On the side of a small motor, four soldered cable cores need a cover that also keeps any pull or push on the cable away from the solder; it goes on after soldering, 2,000 times a year. The datum is the point on the flat side face where the motor's axis height crosses the seam between stator and rear cap: M2 threads lie 3 mm behind it, 9.5 mm either side, and a board 10.6 mm wide stands 4.5 mm out of the face, 3 to 3.8 mm behind the seam. The 5 mm cable leaves forward, 3.4 mm off the face, in a rubber grip with a sleeve 6.3 mm wide and a flange 10.4 mm wide, 6.8 mm high and 1.8 mm thick; the face reaches 105 °C, the motor ends 8 mm behind the datum, and our moulds have no slides.

The cover has to drop over a finished cable, and its mould may only open straight. Both needs lead to the same shape: everything inside is open toward the motor. The cable's way is an arch 6.4 mm wide that runs out through the front wall down to the seat.

The grip's flange sits between that front wall, 1.1 mm thick, and a rib 0.7 mm thick at its foot. The wall takes a pull and the rib a push, so neither reaches the solder.

I mould it in black PA6-GF30, which stays stiff at 105 °C. The body is 15 x 25.6 x 8 mm with 1° of draft, and a collar round the arch adds 1 mm at the front. The inside is 11.6 mm wide at its foot and leaves the board at least 0.4 mm each side.

Two M2 screws sit deep in the roof on floors 1.5 mm thick. With 5 mm screws that leaves 3.5 mm in the motor's threads.

CAD program (build123d, mm):

```python
"""Cable hood."""

import math
from build123d import *

HOOD_L, HOOD_W, HOOD_H, HOOD_STEP = 15, 25.6, 8, 3.5
HOOD_CORNER, HOOD_ROOF, HOOD_RAKE = 3, 13.6, 2.4
HOOD_WALL, HOOD_DRAFT = 1.1, 1
HOOD_SCREW_X, HOOD_SCREW_Y, HOOD_SINK, HOOD_FLOOR = -3, 9.5, 4.5, 1.5
HOOD_ROOM, HOOD_BOSS_END = 11.6, 0.6
COLLAR_W, COLLAR_H, COLLAR_L = 11, 7.7, 1  # arch round the cable's way
CABLE_WAY, CABLE_Z = 6.4, 3.4  # open toward the motor, so the hood goes on after the cores are soldered
GRIP_T = 1.8
RIB_T = 0.7  # behind the cord grip's flange: it takes a push on the cable, and the front wall a pull
GRIP_X = HOOD_L / 2 - HOOD_WALL - HOOD_H * math.tan(math.radians(HOOD_DRAFT))  # the flange's front


def turned(*half_section):
    """A solid of revolution about z from (radius, z) corners."""
    with BuildPart() as body:
        with BuildSketch(Plane.XZ):
            Polygon(*half_section, align=None)
        revolve(axis=Axis.Z)
    return body.part


def tapered(*levels):
    """A solid with flat sides through (z, corners) levels."""
    with BuildPart() as body:
        for z, corners in levels:
            with BuildSketch(Plane.XY.offset(z)):
                Polygon(*corners, align=None)
        loft(ruled=True)
    return body.part


def hood_outside():
    x, y, lean = HOOD_L / 2, HOOD_W / 2, math.tan(math.radians(HOOD_DRAFT))
    foot = lambda s: [(x - s, s - y), (x - s, y - s), (HOOD_CORNER - x + s * 0.4, y - s), (s - x, y - HOOD_CORNER - s * 0.4), (s - x, HOOD_CORNER - y + s * 0.4), (HOOD_CORNER - x + s * 0.4, s - y)]
    low, high = lean * HOOD_STEP, lean * HOOD_H
    eaves = y - HOOD_CORNER - low * 0.4
    with BuildPart() as hood:
        add(tapered((0, foot(0)), (HOOD_STEP, foot(low))))
        add(tapered((HOOD_STEP, [(x - low, -eaves), (x - low, eaves), (low - x, eaves), (low - x, -eaves)]),
                    (HOOD_H, [(x - high, -HOOD_ROOF / 2), (x - high, HOOD_ROOF / 2), (HOOD_RAKE - x, HOOD_ROOF / 2), (HOOD_RAKE - x, -HOOD_ROOF / 2)])))
    return hood.part


def hood_room():
    """Room for the board's tongue and the four cores, and a pocket each side ahead of the screw bosses; a rib crosses it behind the cord grip."""
    x, lean, top = HOOD_L / 2 - HOOD_WALL, math.tan(math.radians(HOOD_DRAFT)), HOOD_H - HOOD_WALL
    box = lambda z, back, y: (z, [(x - lean * z, lean * z - y), (x - lean * z, y - lean * z), (back + lean * z, y - lean * z), (back + lean * z, lean * z - y)])
    with BuildPart() as room:
        add(tapered(box(0, -x, HOOD_ROOM / 2), box(HOOD_STEP, -x, HOOD_ROOM / 2), box(top, HOOD_RAKE * 0.7 - x, HOOD_ROOM / 2)))
        add(tapered(box(0, HOOD_BOSS_END, HOOD_W / 2 - HOOD_WALL), box(HOOD_STEP - HOOD_WALL, HOOD_BOSS_END, HOOD_W / 2 - HOOD_WALL)))
        add(tapered(box(0, HOOD_BOSS_END, HOOD_W / 2 - HOOD_CORNER - HOOD_WALL), box(HOOD_STEP, HOOD_BOSS_END, HOOD_W / 2 - HOOD_CORNER - HOOD_WALL), box(top, HOOD_BOSS_END, HOOD_ROOM / 2 + 0.3)))
        rib = GRIP_X - GRIP_T - lean * HOOD_H
        add(leaning_wall(rib - RIB_T, rib), mode=Mode.SUBTRACT)
    return room.part


def hood_screw_room():
    flare = (HOOD_H - HOOD_FLOOR) * math.tan(math.radians(HOOD_DRAFT))
    return turned((0, 0), (1.1, 0), (1.1 + flare / 4, HOOD_FLOOR), (HOOD_SINK / 2, HOOD_FLOOR), (HOOD_SINK / 2 + flare, HOOD_H), (0, HOOD_H))


def arch(width, height, start, end):
    """Stands on z = 0 and runs along x: a half round on flanks with draft."""
    r, spring = width / 2, height - width / 2
    foot = r + spring * math.tan(math.radians(HOOD_DRAFT))
    with BuildPart() as body:
        with BuildSketch(Plane.YZ.offset(start)):
            with BuildLine():
                Polyline((-r, spring), (-foot, 0), (foot, 0), (r, spring))
                ThreePointArc((r, spring), (0, height), (-r, spring))
            make_face()
        extrude(amount=end - start)
    return body.part


def leaning_wall(back, front):
    """Across the whole hood, between two values of x at its foot; it thickens upward by the draft."""
    lean = HOOD_H * math.tan(math.radians(HOOD_DRAFT))
    level = lambda z, s: (z, [(back - s, -HOOD_W), (front + s, -HOOD_W), (front + s, HOOD_W), (back - s, HOOD_W)])
    return tapered(level(0, 0), level(HOOD_H, lean))


def hood_cable_way():
    """Through rib, front wall and collar."""
    return arch(CABLE_WAY, CABLE_Z + CABLE_WAY / 2, HOOD_BOSS_END + 1, HOOD_L / 2 + COLLAR_L)


mouth = HOOD_L / 2 + COLLAR_L
with BuildPart() as hood:
    add(hood_outside())
    add(arch(COLLAR_W, COLLAR_H, HOOD_L / 2 - HOOD_WALL / 2, mouth))
    add(leaning_wall(mouth, mouth + COLLAR_L), mode=Mode.SUBTRACT)  # draft on the collar's face
    add(hood_room(), mode=Mode.SUBTRACT)
    add(hood_cable_way(), mode=Mode.SUBTRACT)
    with Locations([(HOOD_SCREW_X, side * HOOD_SCREW_Y) for side in (-1, 1)]):
        add(hood_screw_room(), mode=Mode.SUBTRACT)

result = hood.part
```
